- One of three legs under a honey centrifuge that is anchored to the floor.
- Datum: the drum axis, and the top of the 3 mm foot plate on which the leg is welded.
- Foot plate: from 531 to 597 mm from the axis, 54 mm wide.
- Lower fixing: one M8 bolt pointing outward from the drum, 282 mm up, with a 12 mm sleeve round it that stands on a band 529.1 mm from the axis.
- The drum's beads reach 529.8 mm from the axis; the leg must not touch them.
- Top: a 50 mm wide cap plate is welded on. Its underside slopes outward and down at 45°, through a point 1,011.3 mm up and 535.8 mm from the axis. The drum's top ring begins 1,017 mm up.
- Load: a third of about 1,530 N, plus up to 500 N sideways at the bolt, turning at 187 rpm.
- Wet floor, honey, rinsing water.
- 900 a year.

Side load from an unbalanced rotor decides the section. I choose stainless rectangular tube, 50 x 30 x 1.5 mm, with the 50 mm side along the drum to match the cap. If one leg took all 500 N, the 141 Nm at the bolt would give about 75 MPa across the drilled section, well under the yield of 210 MPa. But the load turns, so the stress reverses 187 times a minute and fatigue counts too. Shared evenly by the three legs it is about 25 MPa each way, a range of 50 MPa, and a drilled section bears some 65 MPa endlessly. One leg alone, with a range of 150 MPa, would crack in time, so all three feet must stay anchored.

The leg's inner face stands 531.1 mm from the axis, which clears the beads by 1.3 mm. Its top is sawn at a plain 45° mitre, so the cap lies flat on it and covers all but a narrow slit under the drum's ring. The tall inner edge ends 1 mm below the drum's ring.

At the bolt, a 9 mm hole goes through both walls, and the inner wall is opened to 12.2 mm. The sleeve passes through it and bears on the inside of the outer wall, so tightening the bolt cannot squash the tube. Sawing, drilling, welding and pickling are all it needs.

Rinsing water and honey get in through the slit and round the sleeve, and above the welded foot plate they would stand up to 276 mm deep. So the outer wall has a half-round notch, 10 mm wide, in the middle of its lower end, which drains the leg down to the plate. It is a hole drilled on the saw line before the tube is cut, and left free of weld. It takes less from the section than the two holes at the bolt do.

The model, in CadQuery:

```python
"""Leg.

The origin is the tube's centreline on top of the foot plate, 546.1 mm from the
drum axis; +X points away from the drum. LEG_SHOULDER_Z and LEG_BOLT_Z count from
the floor, PLATE_T below the origin.
"""

from math import radians, tan
import cadquery as cq

CLEAR = {3: 3.4, 4: 4.5, 6: 6.6, 8: 9, 10: 11}  # clearance holes
PLATE_T = 3
TUBE_T = 1.5
TUBE_CORNER = 2
LEG_W, LEG_B, LEG_MITRE, LEG_SHOULDER_Z, LEG_BOLT_Z = 30, 50, 45, 989, 285
SPACER_HOLE = 12.2
DRAIN_D = 10
LEG_L = LEG_SHOULDER_Z + LEG_W / 2 * tan(radians(LEG_MITRE)) - PLATE_T

# Rectangular tube
bore = (
    cq.Workplane("XY")
    .rect(LEG_W - 2 * TUBE_T, LEG_B - 2 * TUBE_T)
    .extrude(LEG_L + LEG_W)
    .edges("|Z")
    .fillet(TUBE_CORNER - TUBE_T)
)
tube = (
    cq.Workplane("XY")
    .rect(LEG_W, LEG_B)
    .extrude(LEG_L + LEG_W)
    .edges("|Z")
    .fillet(TUBE_CORNER)
    .cut(bore)
)

# Mitred top, high on the -X side
run = 2 * LEG_W
rise = run * tan(radians(LEG_MITRE))
mitre = (
    cq.Workplane("XZ")
    .polyline([(-run, LEG_L + rise), (run, LEG_L - rise), (run, LEG_L + rise)])
    .close()
    .extrude(LEG_B, both=True)
)

# Bolt hole in the +X wall, spacer hole in the -X wall
bolt_plane = cq.Workplane("YZ", origin=(0, 0, LEG_BOLT_Z - PLATE_T))
bolt_hole = bolt_plane.circle(CLEAR[8] / 2).extrude(LEG_W)
spacer_hole = bolt_plane.circle(SPACER_HOLE / 2).extrude(-LEG_W)

# Half-round drain notch in the +X wall, down to the foot plate; left free of weld
drain = cq.Workplane("YZ").circle(DRAIN_D / 2).extrude(LEG_W)

result = tube.cut(mitre).cut(bolt_hole).cut(spacer_hole).cut(drain)
```
